Two nested coil springs balance a robot's arm. Design the housing that holds them and swings on trunnions.

Datum: the crossing of trunnion axis and rod axis; the rod leaves forward.
- Trunnion pins seat 116 mm out on both sides: spigot Ø50 x 5.5, flange Ø96, four M8 on a 48 mm square.
- The springs push forward on a seat 262 mm ahead. The outer is Ø196 outside; the inner is Ø140 outside and Ø106 inside.
- The Ø40 rod slides in two bushes, Ø48 x 36, the front one ending 280 mm ahead.
- A sleeve on the piston guides the inner spring and comes as far as 95 mm ahead.
- The Ø198 piston travels back to 446 mm behind. A lid with eight M8 on Ø246 closes the rear at 450 mm. With the rod unpinned, the springs press the piston on this lid with 12.2 kN, and are still squeezed by 193 mm. The clevis on the rod's front end then stands 281 mm ahead.

Spring force reaches 26.4 kN, for two million strokes. Grease inside, weld spatter outside. 400 a year.

A long pot with bosses at one end and on both flanks suits a sand casting round a single core. Ductile iron stands the repeated load and takes threads directly.

The bore is Ø206, which leaves 4 mm round the piston, so it can stay as cast. The wall is 10 mm: 26.4 kN on its 6,790 mm² is only 4 MPa, so casting sets it, not strength. Between the trunnions the wall thickens to 12 mm, and round pads carry the pins' spigots and screws.

The front end wall is at least 14 mm thick behind the springs. From it a boss reaches 62 mm back into the inner spring, tapering from Ø100 to Ø92. It steadies that spring and lengthens the bore for the two bushes, which guide the rod over 72 mm. The gap to the piston's sleeve is still 105 mm at full travel.

A Ø268 flange takes the lid. Only the ends, the bore for bushes and wiper, and the trunnion pads are machined.

Two more features answer the loaded springs and the weld spatter:
- A warning. With the rod unpinned, each lid screw holds 1.5 kN, which an M8 bears easily. If they are undone, the clevis lands on the nose after 1 mm and holds the springs. But with the clevis off the rod, nothing does: the screws let go after 15 mm of thread, while the springs push on for 193 mm, so the lid would fly at whoever undoes them. Cast letters 15 mm high on top of the can, next to the flange, say that the springs are loaded and that lid and clevis must never both be taken off outside a press. They only warn: with both off, nothing but the press holds the springs.
- A wiper for the rod. If the front bush ended flush with the nose, spatter that sticks to the rod would be drawn in and score the bushes. So the nose has a seat Ø50 x 10 for a press-in wiper 40 x 50 x 7, whose lip stands out of its case by 3 mm. The lip ends flush with the nose, and so stays 1 mm clear of the clevis even with the rod unpinned. Both bushes sit end to end behind the wiper and guide the rod over 72 mm. The front one ends 270 mm ahead instead of the brief's 280, as the clevis leaves no room for a longer nose, and the rear one stands 2 mm out of the boss.

The model, in build123d:

```python
"""Balancer can."""

import math
from collections import namedtuple
from functools import cache
from build123d import *

def circle(pcd, count, start=None, centre=(0, 0)):
    """A bolt circle; it straddles the axes unless a start angle is given."""
    turns = [math.radians((180 / count if start is None else start) + 360 * k / count) for k in range(count)]
    return [(centre[0] + pcd / 2 * math.cos(t), centre[1] + pcd / 2 * math.sin(t)) for t in turns]


def corners(u, v, centre=(0, 0)):
    return [(centre[0] + a * u, centre[1] + b * v) for a, b in ((1, 1), (-1, 1), (-1, -1), (1, -1))]


Cut = namedtuple("Cut", "kind way level at d depth cored fine lead_in", defaults=[0, 0, 1])
CENTRE = [(0, 0)]
PITCH = {3: 0.5, 4: 0.7, 5: 0.8, 6: 1, 8: 1.25, 10: 1.5, 12: 1.75, 16: 2, 20: 2.5}
END_DRAFT = 1.1
POINT = 140


def pitch_of(cut):
    return cut.fine or PITCH.get(cut.d, 0)


CAN_R = 113
CAN_BORE = 103
CAN_FRONT = 280
CAN_FLOOR = 200
CAN_REAR = -450
ROD_D = 40
CAN_CORE, CAN_FLANGE_R, CAN_SCREWS = 19, 134, circle(246, 8)
TRUNNION_Y, TRUNNION_FLANGE, TRUNNION_SPIGOT, TRUNNION_SCREWS = 116, (96, 14), (50, 6), corners(24, 24)
FRONT_SEAT = 262
WIPER_SEAT = (50, 10)  # the wiper's lip ends flush with the nose; the bushes sit behind this seat
WARNING, WARNING_X = ["LOADED SPRINGS", "NEVER REMOVE BOTH", "LID AND CLEVIS", "OUTSIDE A PRESS"], -280
LETTER_SIZE, LETTER_PITCH, LETTER_RISE = 21, 22, 1.5  # a font of size 21 has capitals 15 high
CAN_CUTS = {
    "rear face": Cut("face", "-X", CAN_REAR, CENTRE, 2 * CAN_FLANGE_R + 10, 6),
    "cover screws": Cut("tap through", "-X", CAN_REAR, CAN_SCREWS, 8, 22),
    "nose": Cut("face", "+X", CAN_FRONT, CENTRE, 116, 6),
    "wiper seat": Cut("bore", "+X", CAN_FRONT, CENTRE, *WIPER_SEAT, 2 * CAN_CORE),
    "bush seat": Cut("bore", "+X", CAN_FRONT - WIPER_SEAT[1], CENTRE, ROD_D + 8, CAN_FRONT - WIPER_SEAT[1] - CAN_FLOOR + 4, 2 * CAN_CORE),
    **{f"{side} trunnion {name}": cut for side, way, s in (("left", "+Y", 1), ("right", "-Y", -1)) for name, cut in (
        ("face", Cut("face", way, s * TRUNNION_Y, CENTRE, TRUNNION_FLANGE[0] + 16, 6)), ("seat", Cut("bore", way, s * TRUNNION_Y, CENTRE, *TRUNNION_SPIGOT)),
        ("screws", Cut("tap through", way, s * TRUNNION_Y, TRUNNION_SCREWS, 8, 17)))},
}
WAYS = {"+X": ((0, 1, 0), (1, 0, 0)), "-X": ((0, 1, 0), (-1, 0, 0)), "+Y": ((1, 0, 0), (0, 1, 0)), "-Y": ((1, 0, 0), (0, -1, 0)), "+Z": ((1, 0, 0), (0, 0, 1)),
        "-Z": ((1, 0, 0), (0, 0, -1))}


def on(way, level=0, at=(0, 0)):
    """The plane that looks along way, at that level and place."""
    k = "XYZ".index(way[1])
    return Plane((*at[:k], level, *at[k:]), *WAYS[way])


def chamfered(section):
    """A half section with its chamfers as points of their own."""
    out = []
    for before, here, after in zip(section[-1:] + section[:-1], section, section[1:] + section[:1]):
        for other in (before, after) if len(here) > 2 else ():
            run = math.dist(here[:2], other[:2])
            out.append(tuple(a + (b - a) * here[2] / run for a, b in zip(here[:2], other[:2])))
        out += [here] * (len(here) == 2)
    return out


def round_body(section, plane=Plane.XY):
    """A half section revolved about the plane's normal."""
    side = Plane(plane.origin, plane.x_dir, -plane.y_dir)
    return Solid.revolve(Face(Wire.make_polygon([side.from_local_coords(p) for p in chamfered(section)])), 360, Axis(plane.origin, plane.z_dir))


def peg(plane, d, start, end, lean=0):
    """A round boss from start to end along the plane's normal; lean is its draft."""
    return round_body([(0, start), (d / 2, start), (d / 2 - abs(end - start) * math.tan(math.radians(lean)), end), (0, end)], plane)


def outline(points, plane=Plane.XY):
    """A face through corners (x, y, radius)."""
    edges, ends = [], []
    for before, here, after in zip(points[-1:] + points[:-1], points, points[1:] + points[:1]):
        corner = Vector(*here[:2])
        a, b = (Vector(*before[:2]) - corner).normalized(), (Vector(*after[:2]) - corner).normalized()
        half, radius = math.acos(a.dot(b)) / 2, here[2] if len(here) > 2 else 0
        ends.append((corner + a * (radius / math.tan(half)), corner + b * (radius / math.tan(half))))
        if radius:
            edges.append(Edge.make_three_point_arc(ends[-1][0], corner + (a + b).normalized() * (radius / math.sin(half) - radius), ends[-1][1]))
    edges += [Edge.make_line(p[1], q[0]) for p, q in zip(ends, ends[1:] + ends[:1]) if (p[1] - q[0]).length > 1e-6]
    face = Face(Wire(edges))
    return plane * (face if face.normal_at().Z > 0 else -face)


def bell(section, plane=Plane.XY):
    """A half section with round corners (radius, z, corner radius), revolved about the plane's normal."""
    return Solid.revolve(outline(section, Plane(plane.origin, plane.x_dir, -plane.y_dir)), 360, Axis(plane.origin, plane.z_dir))


def blend(bodies, radius):
    """Joins bodies to the part in hand and rounds the inside corners where they meet it."""
    add(bodies)
    fillet(edges(Select.NEW), radius)


def oblong(width, height, radius, at=(0, 0)):
    return [(*p, radius) for p in corners(width / 2, height / 2, at)]


def slab(points, plane, start, end):
    return Solid.extrude(outline(points, plane.offset(start)), plane.z_dir * (end - start))


def between(along, pull, start, end):
    """The room between two faces across an axis, which lean together to both sides of the parting."""
    less = min(300, 0.45 * (end - start) / math.tan(math.radians(END_DRAFT)))
    lean = less * math.tan(math.radians(END_DRAFT))
    x, y = Vector(WAYS[along][1]), Vector(WAYS[pull][1])
    return slab([(start, 0), (start + lean, -less), (end - lean, -less), (end, 0), (end - lean, less), (start + lean, less)],
                Plane((0, 0, 0), x, x.cross(y)), -700, 700)


def drill_depth(cut):
    """The depth of a hole's full diameter."""
    return cut.depth + {"tap": 2.5 * pitch_of(cut), "tap through": 2.5 * pitch_of(cut), "ream": 1}.get(cut.kind, 0)


def pocket_radius(cut):
    return 10.5 if min(cut.d) > 24 else min(cut.d) / 2


def removed(cut, at):
    """What one feature takes away."""
    plane, kind = on(cut.way, cut.level, at), cut.kind
    if isinstance(cut.d, tuple):
        return slab(oblong(*cut.d, 1 if kind == "face" else pocket_radius(cut)), plane, 0, cut.depth + 1 if kind == "face" else -cut.depth)
    r, deep = cut.d / 2, drill_depth(cut)
    core = (cut.d - pitch_of(cut)) / 2 if kind.startswith("tap") else r
    tip = [(core, -deep), (0, -deep - core / math.tan(math.radians(POINT / 2)))]
    shape = {"face": [(r, cut.depth + 1), (r, 0), (0, 0)], "spot": [(r, cut.depth), (r, 0), (0, 0)], "back spot": [(r, 0), (r, -deep), (0, -deep)],
             "sink": [(r, 0.5), (r, -deep), (0, -deep)], "pocket": [(r, 0), (r, -deep), (0, -deep)],
             "bore": [(r + cut.lead_in / 2, 0), (r, -cut.lead_in / 2), (r, -deep), (0, -deep)],
             "drill": [(r, 0.5), *tip], "ream": [(r, 0.5), *tip], "tap": [(r, 0.5), (r, -cut.depth), (core, -cut.depth), *tip],
             "tap through": [(r, 0.5), (r, -cut.depth - 2 * pitch_of(cut)), (core, -cut.depth - 2 * pitch_of(cut)), *tip]}[kind]
    return round_body([(0, shape[0][1]), *shape], plane)


def machine(cuts):
    """Takes a table of features from the part in hand: the faces and seats axis by axis, then the holes."""
    for way in ("Z", "Y", "X", None):
        tools = [removed(cut, at) for cut in cuts.values() if (cut.way[1] if cut.kind in ("face", "bore", "pocket") else None) == way for at in cut.at]
        if tools:
            add(tools, mode=Mode.SUBTRACT)


def solid(*bodies, less=(), cuts=None):
    """Bodies joined, others taken away, then a table of features machined."""
    with BuildPart() as part:
        add(list(bodies))
        if less:
            add(list(less), mode=Mode.SUBTRACT)
        if cuts:
            machine(cuts)
    return part.part


@cache
def can_skin():
    with BuildPart() as skin:
        add(bell([(0, CAN_REAR - 8), (CAN_FLANGE_R, CAN_REAR - 8), (CAN_FLANGE_R, CAN_REAR + 18), (CAN_R, CAN_REAR + 20, 5), (CAN_R, -85, 30),
                  (CAN_R + 2, -70, 30), (CAN_R + 2, 70, 30), (CAN_R, 85, 30),
                  (CAN_R, FRONT_SEAT + 14, 16), (53, FRONT_SEAT + 16, 4), (53, CAN_FRONT + 8), (0, CAN_FRONT + 8)], on("+X")))
        blend(peg(on("+Y"), TRUNNION_FLANGE[0] + 8, -TRUNNION_Y - 10, TRUNNION_Y + 10) & between("+Y", "+Z", -TRUNNION_Y - 6, TRUNNION_Y + 6), 3)
        add(between("+X", "+Z", CAN_REAR - 6, CAN_FRONT + 5), mode=Mode.INTERSECT)
        # The warning on top reads from the left; the letters' taper is left to the pattern
        with BuildSketch(Plane((WARNING_X, 0, CAN_R - 12), (-1, 0, 0), (0, 0, 1))):
            for k, line in enumerate(WARNING):
                with Locations((0, (1.5 - k) * LETTER_PITCH)):
                    Text(line, LETTER_SIZE, font_style=FontStyle.BOLD)
        extrude(amount=14)
        rise = CAN_R + LETTER_RISE  # the letters are trimmed to this radius
        add(round_body([(rise, CAN_REAR + 26), (CAN_R + 15, CAN_REAR + 26), (CAN_R + 15, -100), (rise, -100)], on("+X")), mode=Mode.SUBTRACT)
    return skin.part


def can_room():
    return round_body([(0, CAN_REAR - 70), (CAN_BORE, CAN_REAR - 70), (CAN_BORE, FRONT_SEAT, 4), (50, FRONT_SEAT, 1.5), (46, CAN_FLOOR, 3),
                       (CAN_CORE, CAN_FLOOR), (CAN_CORE, CAN_FRONT + 50), (0, CAN_FRONT + 50)], on("+X"))


result = solid(can_skin(), less=[can_room()], cuts=CAN_CUTS)
```
